Design the needle that draws fuel from capped vials. Take its tip as datum, with the needle fully raised.

A collar with a 3.1 mm bore holds it from z = 136 to 152, clamped by a set screw at z = 147. A guide with a 3.3 mm hole sits at z = 5 to 11. A fixed beam passes over at z = 176. The fuel line joins by a compression tee that takes 3 mm tube, 6 mm deep; the line should leave downwards, so that it hangs free as the needle moves.

The needle travels down 122 mm. It meets a slit rubber septum after 30 mm, and can push with 27 N if it strikes a solid cap. It must not cut pieces out of the septum. Fuels range from petrol to diesel. One per sampler, 100 a year.

Collar, guide and tee all suit 3 mm tube, so the needle is a single length of it, bent once, with no joint of its own. Stainless 316 stands the fuels. The wall is 0.8 mm, leaving a 1.4 mm bore.

On a solid cap the danger is buckling. Even without the guide, a 136 mm free length holds π² × 193,000 × 3.8/(4 × 136²) = 98 N, well over the 27 N push.

The tube runs straight for 161 mm, then turns 135° on a 9 mm radius. The top of the bend reaches z = 171.5, 4.5 mm under the beam. The tail points down at 45° and is 16 mm long: 6 mm for the tee and 10 mm clear of the bend.

The tip is bevelled 0.5 mm all round at 45°. It parts the slit evenly, but alone would leave a flat ring 0.3 mm wide round the open bore. The ring's square inner edge would go in first and could punch out rubber like a cork borer. So the bore's edge at the tip is rounded to a 0.2 mm radius and polished. That leaves a flat 0.1 mm wide, which meets the bevel at a blunt 135°, and no sharp edge to cut the septum.

The part in build123d (millimetres):

```python
"""Needle."""

import math
from build123d import *

CUT = Mode.SUBTRACT
NEEDLE_D = 3
NEEDLE_TIP = 170
NEEDLE_BEND_Z = 331
NEEDLE_R = 9
NEEDLE_BEND = 135
NEEDLE_TAIL = 16


def polar(r, degrees):
    return Vector(r * math.cos(math.radians(degrees)), r * math.sin(math.radians(degrees)))


def track(corners, closed=False, shift=0):
    """Lines through corners (u, v, radius), rounded at each, moved to the left by shift."""
    points, radii, count = [Vector(*c[:2]) for c in corners], [c[2] if len(c) > 2 else 0 for c in corners], len(corners)
    left, turns = lambda way: Vector(-way.Y, way.X), []
    for k, point in enumerate(points):
        come = (point - points[k - 1] if closed or k else points[1] - point).normalized()
        go = (points[(k + 1) % count] - point).normalized() if closed or k < count - 1 else come
        turn = math.atan2(come.cross(go).Z, come.dot(go))
        point = point + (left(come) + left(go)).normalized() * shift / math.cos(turn / 2)
        r = radii[k] and radii[k] - math.copysign(1, turn) * shift
        reach = r * abs(math.tan(turn / 2))
        turns.append((point - come * reach, r and point + (go - come).normalized() * r * (1 / math.cos(turn / 2) - 1), point + go * reach))
    edges = []
    for k, (start, middle, end) in enumerate(turns):
        if isinstance(middle, Vector):
            edges.append(Edge.make_three_point_arc(start, middle, end))
        if (closed or k < count - 1) and (turns[(k + 1) % count][0] - end).length > 1e-6:
            edges.append(Edge.make_line(end, turns[(k + 1) % count][0]))
    return edges


def upward(edges):
    face = Face(Wire(edges))
    return face if face.normal_at().Z > 0 else -face


def outline(*corners):
    """A face with rounded corners."""
    return upward(track(corners, closed=True))


def turned(*corners, mode=Mode.ADD):
    """Revolves corners (radius, z, rounding) about z."""
    with BuildSketch(Plane.XZ) as sketch:
        add(outline(*corners))
    revolve(sketch.sketch, Axis.Z, mode=mode)


def wire_along(corners, d, bore=0):
    """Rod or tube bent along corners (x, z, radius)."""
    path = Plane.XZ * Wire(track(corners))
    with BuildSketch(Plane(origin=path @ 0, z_dir=path % 0)) as sketch:
        Circle(d / 2)
        if bore:
            Circle(bore / 2, mode=CUT)
    sweep(sketch.sketch, path)


NEEDLE_REACH = NEEDLE_R * math.tan(math.radians(NEEDLE_BEND / 2))
NEEDLE_WAY = polar(1, 90 - NEEDLE_BEND)
NEEDLE_KNEE = (0, NEEDLE_BEND_Z - NEEDLE_TIP + NEEDLE_REACH, NEEDLE_R)
NEEDLE_END = Vector(*NEEDLE_KNEE[:2]) + NEEDLE_WAY * (NEEDLE_REACH + NEEDLE_TAIL)
NEEDLE_PATH, NEEDLE_WALL, NEEDLE_BEVEL, NEEDLE_EDGE_R = [(0, 0), NEEDLE_KNEE, (NEEDLE_END.X, NEEDLE_END.Y)], 0.8, 0.5, 0.2

with BuildPart() as piece:
    wire_along(NEEDLE_PATH, NEEDLE_D, NEEDLE_D - 2 * NEEDLE_WALL)
    turned((NEEDLE_D / 2 - NEEDLE_BEVEL, 0), (NEEDLE_D, 0), (NEEDLE_D, NEEDLE_D / 2 + NEEDLE_BEVEL), mode=CUT)
    fillet(piece.faces().sort_by(Axis.Z)[0].inner_wires()[0].edges(), NEEDLE_EDGE_R)  # the bore's edge, polished too, so that it punches no rubber out of the septum

result = piece.part
```
